- Bladed rotor of a turbomolecular pump: 51,000 rpm, clockwise from above, up to 120 °C. 600 a year.
- Datum: top of the shaft sleeve on which the hub rests.
- Shaft: 9.025 land, 9 long, then an 8.98 stem. A 16 mm nut seats 20 above.
- Ten stators, each of two halves put in from the sides, at 10 mm pitch, undersides from 39 below to 51 above, each about 4 high. From below: five at 20°, three at 25°, two at 35°, with 63, 55 and 49 holes. Blades must lean the other way.
- Surrounding rings: 109 bore.
- Fixed bearing housing underneath: 47 diameter, up to 0.9 below the datum. Screw heads on a 66 circle reach 46.9 below.
- Balance is trimmed from above, in two planes.
- It must come off for bearing changes.

One piece of 7075-T6, turned and then bladed on five axes; slots open at the rim let the cutter in.

At 107.5 mm it clears the rings by 0.75 mm and runs at 287 m/s. Inlet blades pull their roots with 84 MPa. Eleven rows, 4 mm high, leave about 1 mm to each stator. There are 26 blades a row at 20°, 28 at 25° and 34 at 35°, on roots of 70, 62 and 56 mm.

A 50 mm bell, 44 deep, swallows the bearing housing and brings the rotor's mass down over the bearing. Its wall is 5.5 mm between discs.

The 9.000 bore is 0.025 tight on the land, so the rotor goes on at 120 °C, its ageing heat; hotter would soften it. That opens the bore by only 0.021, so the shaft's end is also chilled by dry ice, under dry nitrogen, which takes off another 0.010 and leaves 0.006 to slide. A 33 mm well admits the nut. Six M3 holes on the rim and six on the well's floor take balance screws; two M5 holes take a puller.

CAD program (FreeCAD, mm):

```python
"""Rotor. The bell's mouth is at z = 0; the brief's datum, the top of the shaft sleeve, is at z = 44 (BELL_H)."""

import math

import FreeCAD as App
import Part
from FreeCAD import Vector

EDGE = 0.4
TAPPED = {3: 10, 4: 10, 5: 11, 6: 12}  # depths of blind threads
RUN_OUT = 3  # tap drills go so much deeper
CORE = {3: 2.5, 4: 3.3, 5: 4.2, 6: 5}
ROTOR_D = 107.5
ROW_H = 4
ROW_PITCH = 10
BLADE_T = 0.8
HUB_STEP = 9
OUTLET, MIDDLE, INLET = (20, 26, 28, 70), (25, 28, 34, 62), (35, 34, 42, 56)
ROWS = [OUTLET] * 5 + [MIDDLE] * 3 + [INLET] * 3  # from below; a stator lies over each row but the last
ROTOR_H = (len(ROWS) - 1) * ROW_PITCH + ROW_H
BELL_D, BELL_H, ROTOR_BORE, ROTOR_SEAT_L, WELL_D = 50, 44, 9, 20, 33
WELL_Z = BELL_H + ROTOR_SEAT_L
RIM_TRIM_PCD, FLOOR_TRIM_PCD, TRIM_COUNT, TRIM_THREAD, PULLER_THREAD = 40, 24, 6, 3, 5
AXIS = Vector(0, 0, 1)


def around(pcd, count, z, start=0):
    return [App.Rotation(AXIS, start + k * 360 / count).multVec(Vector(0, -pcd / 2, z)) for k in range(count)]


TRIM_HOLES = around(RIM_TRIM_PCD, TRIM_COUNT, ROTOR_H) + around(FLOOR_TRIM_PCD, TRIM_COUNT, WELL_Z)
PULLER_HOLES = around(FLOOR_TRIM_PCD, 2, WELL_Z, 90)


def tapped(size, places):
    """Blind coarse threads, down from a face."""
    holes = []
    for place in places:
        holes.append(Part.makeCylinder(size / 2, TAPPED[size], place, -AXIS))
        holes.append(Part.makeCylinder(CORE[size] / 2, TAPPED[size] + RUN_OUT, place, -AXIS))
    return holes


def rotor_blank(d=ROTOR_D):
    """The hub with its discs, out to d or to their blades' roots."""
    half = [(BELL_D / 2, 0)]
    for k, (*_, root) in enumerate(ROWS):
        z = k * ROW_PITCH
        disc_r, hub_r = max(root, d) / 2, (root - HUB_STEP) / 2
        half += [(disc_r, z), (disc_r, z + ROW_H)]
        if k < len(ROWS) - 1:
            half += [(hub_r, z + ROW_H), (hub_r, z + ROW_PITCH)]
    half += [
        (WELL_D / 2, ROTOR_H),
        (WELL_D / 2, WELL_Z),
        (ROTOR_BORE / 2, WELL_Z),
        (ROTOR_BORE / 2, BELL_H + EDGE),
        (ROTOR_BORE / 2 + EDGE, BELL_H),
        (BELL_D / 2, BELL_H),
        (BELL_D / 2, 0),
    ]
    profile = Part.Face(Part.makePolygon([Vector(x, 0, z) for x, z in half]))
    return profile.revolve(Vector(0, 0, 0), AXIS, 360)


def rotor_blade(angle, root):
    width = ROW_H / math.sin(math.radians(angle))
    blade = Part.makeBox(ROTOR_D / 2, width, BLADE_T, Vector(root / 2 - 2 * BLADE_T, -width / 2, -BLADE_T / 2))
    blade.rotate(Vector(0, 0, 0), Vector(1, 0, 0), -angle)  # the upper edge leads
    envelope = Part.makeCylinder(ROTOR_D / 2, ROW_H, Vector(0, 0, -ROW_H / 2))
    envelope.rotate(Vector(0, 0, 0), AXIS, 180)  # keeps the seam off the blade's tip
    return blade.common(envelope)


hub = rotor_blank(0)
hub = hub.cut(tapped(TRIM_THREAD, TRIM_HOLES) + tapped(PULLER_THREAD, PULLER_HOLES))

blades = []
for k, (angle, count, _, root) in enumerate(ROWS):
    blade = rotor_blade(angle, root).translated(Vector(0, 0, k * ROW_PITCH + ROW_H / 2))
    blades += [blade.rotated(Vector(0, 0, 0), AXIS, i * 360 / count) for i in range(count)]

result = hub.multiFuse(blades).removeSplitter()
Part.show(result)
```
